- Lets a cart's load deck be screwed down from above, although its supporting posts stand too far out to reach.
- Datum: the post's inner face, at the centre of the joint, 10 mm below the deck's underside. Distances run inward from the post.
- Post: 20 mm wide, with a 6.6 mm hole through it at the datum. An M6 x 35 screw enters from outside through 1.5 mm of cover and 20 mm of post.
- Deck plate: 4 mm thick and resting on the lug. Its vertical M6 x 25 screw is 27.5 mm inward and has a 4 mm washer.
- Load: 100 N up or down at the deck screw.
- The deck is taken off for service, so the thread is used repeatedly.
- Quantity: 240 a year, for dry indoor carts.

Two threads at right angles in a small block are all the job needs. A 38 mm length of 20 mm square aluminium 6061-T6 bar provides them after sawing, drilling and tapping. With its axis 10 mm below the deck, the bar's upper face meets the deck plate without further machining.

The end has an M6 thread 15 mm deep; the post screw reaches 13.5 mm into it. The deck screw's M6 thread runs right through the bar at 27.5 mm, and the screw engages 17 mm of it, which suits repeated removal. The end's tap drill stops at 18 mm, so 6.5 mm of metal remains between the two holes.

At the post the load makes 100 x 27.5 = 2,750 N mm. Over the 10 mm from the screw to the block's edge, that needs 275 N of clamping, which is little for an M6 screw.

The part in CadQuery (millimetres):

```python
"""Deck lug. Reaches inward along z from a post's head; the deck is screwed down on it from above, along y. As fitted, y is up"""

import cadquery as cq

SKIRT_T = 1.5
WAIST_X = 135
POST = 20
LUG_L = 38
DECK_BOLT_X = 86
POST_X = WAIST_X - SKIRT_T - POST / 2
PITCH = {3: 0.5, 4: 0.7, 5: 0.8, 6: 1, 8: 1.25, 10: 1.5, 12: 1.75}


def tapped(body, m, depth, face):
    """Blind threads; the tap drill goes three pitches deeper."""
    body = body.faces(face).workplane(origin=(0, 0, 0)).hole(m, depth)
    return (
        body.faces(face)
        .workplane(origin=(0, 0, 0))
        .hole(round(m - PITCH[m] + 0.01, 1), depth + 3 * PITCH[m])
    )


LUG_X = POST_X - POST / 2

lug = cq.Workplane("XY").box(POST, POST, LUG_L, centered=(True, True, False))
lug = tapped(lug, 6, 15, "<Z")
lug = lug.faces("<Y").workplane(origin=(0, 0, LUG_X - DECK_BOLT_X)).hole(6)

result = lug
```
